- Keeps cut-off lead ends together beside a cutting edge until suction takes them away.
- Datum: y 0 is the chip's side, z 0 the top of the cutter plate on which this part lies. The plate is 127.8 mm long and ends at y 30.
- The cutting land stands at y 1.6 to 3.2, 4 mm high.
- The upper tool comes down at each stroke: its blade fills y 3.2 to 7.2, and its flat underside stops at z 7. It must not touch this part, but should close the space above the offcuts.
- Suction enters at one end through an 8.8 mm bore centred at y 8, z 2.
- Two M4 screws that hold the cutter plate stand at (±26, 22), with heads 4 mm high.
- No working load. Need: 40 a year.

The offcuts need a channel that is open while they fall and shut while they are sucked out. A straight bar along the plate makes its outer wall, and the cutting land makes the inner one.

The bar's inner face is at y 13. That leaves a trough 9.8 mm wide, and the suction bore, which spans y 3.6 to 12.4, lies within that width. The bar is 6.5 mm high, so the upper tool stops 0.5 mm above it: close enough to act as a lid, without contact.

It shares the cutter's two screws. Counterbores 4.4 mm deep sink their heads below the top face, out of the upper tool's way, and leave 2.1 mm of steel under them.

The bar is C45, 127.8 x 17 x 6.5 mm, milled from a block in two operations and blackened. It does no cutting, so it isn't hardened.

CAD program (build123d, mm):

```python
"""Scrap fence."""

from functools import cache
from build123d import *

UP = (0, 0, 1)
RIGHT = (1, 0, 0)
BACK = (0, 1, 0)


def at(point, z=UP, x=None):
    """A place with its z axis along z."""
    return Location(Plane(point, x_dir=x or (BACK if abs(z[0]) > 0.9 else RIGHT), z_dir=z))


def facing(way, points, x=None):
    return [at(point, way, x) for point in points]


def grid(xs, ys, zs):
    xs, ys, zs = (v if isinstance(v, (tuple, list)) else (v,) for v in (xs, ys, zs))
    return [(x, y, z) for x in xs for y in ys for z in zs]


def both(size, middle=0):
    return (middle - size, middle + size)


CLEAR = {3: 3.4, 4: 4.5, 5: 5.5, 6: 6.6, 8: 9, 10: 11, 12: 13.5}
COUNTERBORE = {3: 6.5, 4: 8, 5: 10, 6: 11, 8: 15, 10: 18, 12: 20}
HANGING = (Align.CENTER, Align.CENTER, Align.MAX)
SLIDE_HALF = 64
TOOL_PLAY = 0.1
DIE_BACK = 30
TOOL_SCREWS = grid(both(26), 22, 0)
FENCE_Y = 13
FENCE_H = 6.5


def block(x, y, z, mode=Mode.ADD):
    """A box between limits."""
    with Locations((sum(x) / 2, sum(y) / 2, sum(z) / 2)):
        Box(abs(x[1] - x[0]), abs(y[1] - y[0]), abs(z[1] - z[0]), mode=mode)


def holes(places, d, depth):
    with Locations(*places):
        Cylinder(d / 2, depth, align=HANGING, mode=Mode.SUBTRACT)


def counterbored(places, m, depth, sink):
    holes(places, CLEAR[m], depth)
    holes(places, COUNTERBORE[m], sink)


def on(points, z, way=UP):
    return facing(way, [(x, y, z) for x, y, *_ in points])


@cache
def make_scrap_fence():
    """With the cutting land it makes a trough for the offcuts. The upper tool shuts the trough at the foot of each stroke, and it is sucked out through the bore at one end."""
    with BuildPart() as fence:
        block(both(SLIDE_HALF - TOOL_PLAY), (FENCE_Y, DIE_BACK), (0, FENCE_H))
        counterbored(on(TOOL_SCREWS, FENCE_H), 4, FENCE_H, 4.4)
    return fence.part


result = make_scrap_fence()
```
